Pan and tilt of a stabilised camera use the same direct drive, so we need 80 of its shafts a year. Take z=0 at the face that bolts to the driven fork, with z running into the drive.

The fork has a 24.1 mm recess, 2.2 deep, and three M3 clearance holes on a 37 mm circle at -90°, 0° and 90°; screws come from the fork's side. At the tilt drive the recess is a slot of the same width, open toward 180°, and the shaft slides in sideways. On the shaft, in order, sit:
- a bearing 30×42×7, from z=7
- a magnet rotor, 26 bore and 8 long, from z=20
- a bearing 20×32×7, from z=36, placed by its outer seat
- a 20 mm circlip, 1.2 thick, at z=43
- an encoder ring, 20 bore and 2 long, from z=44.2

A slip ring and cables need a 14 mm bore right through. Bearings and rotor are bonded on. The shaft sees 130 N in a landing and 0.7 N m. The picture shows any wobble.

Wobble is the danger, not load, so the two bearing seats must share one axis. I turn both in one chucking; the spigot follows in soft jaws. 7075 bar cuts cleanly and keeps the moving mass low.

The diameters step down from the flange, 33, 30, 29, 26, 23 and 20 mm, so every ring goes on from the same end. The 33 mm shoulder places the first bearing and the 29 mm step places the rotor. The second bearing is placed by its outer seat, so its shoulder stays 0.5 mm clear and cannot strain it. Both seats are 0.03 mm under size for the retaining compound.

The flange is 44 × 6 mm, and its three M3 threads go right through. A 24 mm spigot, 2 mm high, centres it in the fork. In the tilt drive's slot it does so only against the round end, so the shaft is held there while its screws are tightened.

The circlip's groove is 19 mm across and leaves 2.5 mm of wall round the 14 mm bore. That is the tube's thinnest place, and ample for 0.7 N m. The flange has 2 mm left outside its threads.

The part in FreeCAD (millimetres):

```python
"""Drive shaft."""

import FreeCAD as App
import Part
from FreeCAD import Vector

RETAINER = 0.03
DRIVE_Z = (7, 37)
SHAFT_FLANGE, SHAFT_PCD, SHAFT_SPIGOT, SHAFT_BORE, SHAFT_END = (44, 6), 37, (24, 2), 14, 47
MAIN_BEARING = (30, 42, 7)
TAIL_BEARING = (20, 32, 7)
STATOR_Z = 20
MAGNETS = (33.8, 26)
TAIL_BEARING_Z = 36
CIRCLIP = (19, 1.2)


def turned(*outline):
    """Revolves an outline of (diameter, z) about Z."""
    points = [Vector(d / 2, 0, z) for d, z in outline]
    face = Part.Face(Part.makePolygon(points + points[:1]))
    return face.revolve(Vector(0, 0, 0), Vector(0, 0, 1), 360)


SHAFT_SCREWS = [App.Rotation(Vector(0, 0, 1), angle).multVec(Vector(SHAFT_PCD / 2, 0, 0)) for angle in (-90, 0, 90)]
SHOULDER_Z = SHAFT_FLANGE[1]
SHAFT = [(SHAFT_BORE, -SHAFT_SPIGOT[1]), (SHAFT_SPIGOT[0] - 1, -SHAFT_SPIGOT[1]), (SHAFT_SPIGOT[0], 0.5 - SHAFT_SPIGOT[1]), (SHAFT_SPIGOT[0], 0), (SHAFT_FLANGE[0], 0), (SHAFT_FLANGE[0], SHOULDER_Z),
         (33, SHOULDER_Z), (33, DRIVE_Z[0]), (MAIN_BEARING[0] - RETAINER, DRIVE_Z[0]), (MAIN_BEARING[0] - RETAINER, 14.5), (29, 15), (29, STATOR_Z), (MAGNETS[1] - 0.05, STATOR_Z), (MAGNETS[1] - 0.05, 29), (23, 30.5), (23, TAIL_BEARING_Z - 0.5),
         (TAIL_BEARING[0] - RETAINER, TAIL_BEARING_Z - 0.5), (TAIL_BEARING[0] - RETAINER, SHAFT_END - 0.5), (TAIL_BEARING[0] - 1, SHAFT_END), (SHAFT_BORE, SHAFT_END)]  # diameter, z
CIRCLIP_Z = TAIL_BEARING_Z + TAIL_BEARING[2]

shaft = turned(*SHAFT)
shaft = shaft.cut(turned((CIRCLIP[0], CIRCLIP_Z), (30, CIRCLIP_Z), (30, CIRCLIP_Z + 1.3), (CIRCLIP[0], CIRCLIP_Z + 1.3)))
for position in SHAFT_SCREWS:
    shaft = shaft.cut(Part.makeCylinder(1.5, SHOULDER_Z, position))

result = shaft
Part.show(result)
```
